- Job: close the 12 mm slot of an upright linear drive against soot while a carriage runs along it.
- Datum: the housing's lower end, on the screw axis; z along the 470 mm housing, y out through the slot.
- The strip lies on two lips at y = 24, which reach 12.5 mm to either side of the middle.
- A saddle on the carriage passes beneath it. The crest is at y = 27.83, rounded to a radius of 26.95 mm. Its middle travels from z = 116 to 448; show it at z = 330.
- Felt presses the strip back onto the lips 18 to 22 mm either side of the saddle's middle.
- Parts of the carriage pass at x = ±9.
- Clamps 11 mm long hold the ends at z = -6.5 and 476.5, each with M2 screws at x = ±4.5.
- It must be possible to pull it taut by hand.
- 20,000 a year.

The strip has to bend over the saddle at every stroke and lie flat again, so thickness comes first. I take 0.1 mm stainless spring steel 301. At a 27 mm radius the bending stress is 193,000 x 0.1 / (2 x 27) = 360 MPa, far below the roughly 1,000 MPa at which hard-rolled 301 yields. Twice the thickness would double it.

A width of 16 mm gives 2 mm of support on each lip and leaves 1 mm to the passing carriage.

The hump is made of arcs of 27 mm radius, turning 21.5° each way. It is 40 mm long, so it comes down under the felt.

The part is stamped flat from coil. It spans 494 mm when fitted, and the hump takes up another 1 mm, so the blank is 495 mm long. The four holes are 3.2 mm for M2 screws, which leaves 0.6 mm each way for pulling it taut.

CAD program (CadQuery, mm):

```python
"""Lift strip."""

from math import cos, radians, sin
import cadquery as cq

HOUSING_L = 470
CAP_L = 14
STRIP_W, STRIP_T, STRIP_Y = 16, 0.1, 24  # the strip lies on the lips of the slot
HUMP_R, HUMP_ANGLE, HUMP_FLANK = 27, 21.5, 0.2  # inside the slider it flexes over the saddle
HUMP_L = 2 * (2 * HUMP_R * sin(radians(HUMP_ANGLE)) + HUMP_FLANK * cos(radians(HUMP_ANGLE)))
CLAMP_L = 11
CLAMP_X = 4.5
CLAMP_Z = -6.5
CLAMP_HOLES = [(-CLAMP_X, CLAMP_Z), (CLAMP_X, CLAMP_Z)]
STRIP_PITCH = HOUSING_L - 2 * CLAMP_Z
STRIP_HOLE = 3.2  # wide enough for the strip to be pulled taut under its clamps
CAR_L = 60
SLIDER_L = 44
SLIDER_Z = (CAR_L - SLIDER_L) / 2
WING_Z = 12
BASE_TOP = 24
COLUMN_Z = BASE_TOP + CAP_L
BEAM_Z = 372
LIFT_STROKE = BEAM_Z - COLUMN_Z - WING_Z

stroke = LIFT_STROKE

start, level = CLAMP_Z - CLAMP_L / 2, STRIP_Y + STRIP_T / 2


def side(offset):
    """Corners (z, y) of one side of the strip, `offset` above its middle, from the low end to the high end."""
    s, c = sin(radians(HUMP_ANGLE)), cos(radians(HUMP_ANGLE))
    middle = stroke + SLIDER_Z
    crown_y = level + 2 * HUMP_R * (1 - c) + HUMP_FLANK * s - HUMP_R  # centre of the crown's arc
    foot, crown = HUMP_R - offset, HUMP_R + offset
    rise = [
        (middle - HUMP_L / 2, level + offset),
        (middle - HUMP_L / 2 + foot * s, level + HUMP_R - foot * c),
        (middle - crown * s, crown_y + crown * c),
    ]
    fall = [(2 * middle - z, y) for z, y in reversed(rise)]
    return [(start, level + offset), *rise, *fall, (HOUSING_L - start, level + offset)]


lower, upper = side(-STRIP_T / 2), side(STRIP_T / 2)

profile = cq.Workplane("ZY").moveTo(*upper[0])
for first, *hump, last in (lower, upper[::-1]):
    profile = profile.lineTo(*first)
    for line_end, arc_end in zip(hump[::2], hump[1::2]):
        profile = profile.lineTo(*line_end).tangentArcPoint(arc_end, relative=False)
    profile = profile.lineTo(*last)
strip = profile.close().extrude(STRIP_W / 2, both=True)

holes = (
    cq.Workplane("XZ", origin=(0, STRIP_Y + 1, 0))
    .pushPoints([(x, z + end) for x, z in CLAMP_HOLES for end in (0, STRIP_PITCH)])
    .circle(STRIP_HOLE / 2)
    .extrude(2)
)

result = strip.cut(holes)
```
